Every cylinder on a small robot excavator ends in the same eye, which joins its rod to a pin on the arm. Datum: the pin's axis.

- Pin: 4 mm nominal, ground to 3.96 mm, hardened, no bush. The eye swings on it under load, in sand.
- At the tightest places it works in a fork 6.2 mm wide, with 9 mm free round the pin.
- Rod: 5 mm across, with an M3 stud 5 mm long. Its shoulder must seat 11 mm from the pin's axis.
- Load along the rod: 157 N push, 118 N pull; a knock can treble both.
- It has to come off the rod, so that the cylinder's seals can be changed.
- Four per machine, forty a year.

With no bush, the eye itself is the bearing, so it is brass on the hardened pin. It is 6 mm thick, which leaves 0.2 mm in the 6.2 mm fork. A knock of 470 N presses the pin's 4 × 6 mm² with 20 MPa.

A 5 mm radius round the pin stays well inside the free 9 mm and leaves 3 mm of metal beside the hole. In a knock the pull is 354 N over 2 × 3 × 6 = 36 mm², or 10 MPa.

From there the sides taper to 6.9 mm at the end face, 11 mm from the pin, so the rod's 5 mm shoulder seats fully on it. The M3 thread is 5.8 mm deep, longer than the stud, so the shoulder stops the rod and not the thread's end. The tap drill still leaves 2.2 mm before the pin's hole.

The flat profile is milled from bar, with the pin's hole square to its faces.

The model, in CadQuery:

```python
"""Rod eye."""

import math
import cadquery as cq

LEAD = 0.3
PITCH = {2: 0.4, 2.5: 0.45, 3: 0.5, 4: 0.7, 5: 0.8, 8: 1}  # ISO 261 coarse; M8 fine
EYE_PIN = 4
EYE_R = 5
EYE_W = 6
EYE_L = 11
ROD_THREAD = 5
ROD_SOCKET = ROD_THREAD + 0.8


def tapped(body, face, size, depth):
    """Blind threads, with the tap drill two pitches deeper."""
    return (
        body.faces(face)
        .workplane(origin=(0, 0, 0))
        .cboreHole(size - PITCH[size], size, depth, depth + 2 * PITCH[size])
    )


def make_rod_eye():
    # The flanks are tangent to the eye and to a circle of radius 3 below the foot
    lean = math.asin((EYE_R - 3) / (EYE_L + 3))
    x, z = EYE_R * math.cos(lean), -EYE_R * math.sin(lean)
    foot = (EYE_R - EYE_L * math.sin(lean)) / math.cos(lean)
    body = (
        cq.Workplane("XZ")
        .moveTo(-foot, -EYE_L)
        .lineTo(foot, -EYE_L)
        .lineTo(x, z)
        .threePointArc((0, EYE_R), (-x, z))
        .close()
        .extrude(EYE_W / 2, both=True)
        .faces(">Y")
        .workplane(origin=(0, 0, 0))
        .cskHole(EYE_PIN, EYE_PIN + 2 * LEAD, 90)
    )
    return tapped(body, "<Z", 3, ROD_SOCKET)


result = make_rod_eye()
```
